- Core of a rail wheel for a 1 m/s shuttle, driven or idle.
- Datum: the wheel's mid-plane.
- Axle: 39.96 in diameter, with a 12 × 8 × 56 key that stands 3 mm out of the shaft.
- Spacer sleeves, 46 outside, locate the core at ±31.
- Fixed plates stand 34 either side of the mid-plane.
- A polyurethane tyre is moulded on: 125 outside, 60 wide.
- Radial load 4.9 kN. Torque up to 194 Nm, the drive's peak, in both directions.
- Indoors. We need 160 a year and can't pay for a casting pattern.

Continuously cast iron bar gives a cast-iron wheel without a pattern: saw a slug, turn it, broach the keyway.

The rim is 110 in diameter and 60 wide, so the tyre is 7.5 thick. Three grooves, 3 wide and 1 deep, lock the tyre sideways, and phosphate gives its primer a hold.

A 60 mm boss stands 1 mm proud of the rim on each side. Only the boss meets the sleeves, so the tyre's edge turns free, and 3 mm remain to the fixed plates.

The bore is 40 with a lead-in at each mouth, and the keyway is 3.3 deep over the full 62. At 194 Nm the key pushes with 194 / 0.02 = 9.7 kN on about 3 × 44 mm, or 73 MPa, which the iron takes.

The model, in CadQuery:

```python
"""Wheel core."""

import cadquery as cq

KEY = {25: (8, 7, 4, 3.3), 35: (10, 8, 5, 3.3), 40: (12, 8, 5, 3.3)}  # DIN 6885: width, height, depth in shaft and in hub
LEAD_IN = 1
TREAD_W, CORE_D = 60, 110
KEYING_ZS, KEYING_W, KEYING_D = (-18, 0, 18), 3, CORE_D - 2  # each tyre is cast on its core and into these grooves
AXLE_D = 40
WHEEL_END = TREAD_W / 2 + 1


def outside(d, z0, z1, edge=LEAD_IN):
    """Radius and height along a chamfered diameter."""
    return [(d / 2 - edge, z0), (d / 2, z0 + edge), (d / 2, z1 - edge), (d / 2 - edge, z1)]


def inside(d, z0, z1, edge=LEAD_IN):
    """Radius and height along a bore with a lead-in at each mouth."""
    return [(d / 2 + edge, z0), (d / 2, z0 + edge), (d / 2, z1 - edge), (d / 2 + edge, z1)]


# outside and inside of the turned piece
OUTER = [
    *outside(60, -WHEEL_END, 0, 0.5)[:2],
    (30, -TREAD_W / 2),
    *outside(CORE_D, -TREAD_W / 2, TREAD_W / 2, 0.5),
    (30, TREAD_W / 2),
    *outside(60, 0, WHEEL_END, 0.5)[2:],
]
INNER = inside(AXLE_D, -WHEEL_END, WHEEL_END)

core = cq.Workplane("XZ").polyline(OUTER + INNER[::-1]).close().revolve(360, (0, 0), (0, 1))

grooves = (
    cq.Workplane("XZ")
    .pushPoints([(KEYING_D / 2 + 1, z) for z in KEYING_ZS])
    .rect(2, KEYING_W)
    .revolve(360, (0, 0), (0, 1))
)

keyway = cq.Workplane("XY").box(
    AXLE_D / 2 + KEY[AXLE_D][3], KEY[AXLE_D][0], 2 * WHEEL_END, centered=(False, True, True)
)

result = core.cut(grooves).cut(keyway)
```
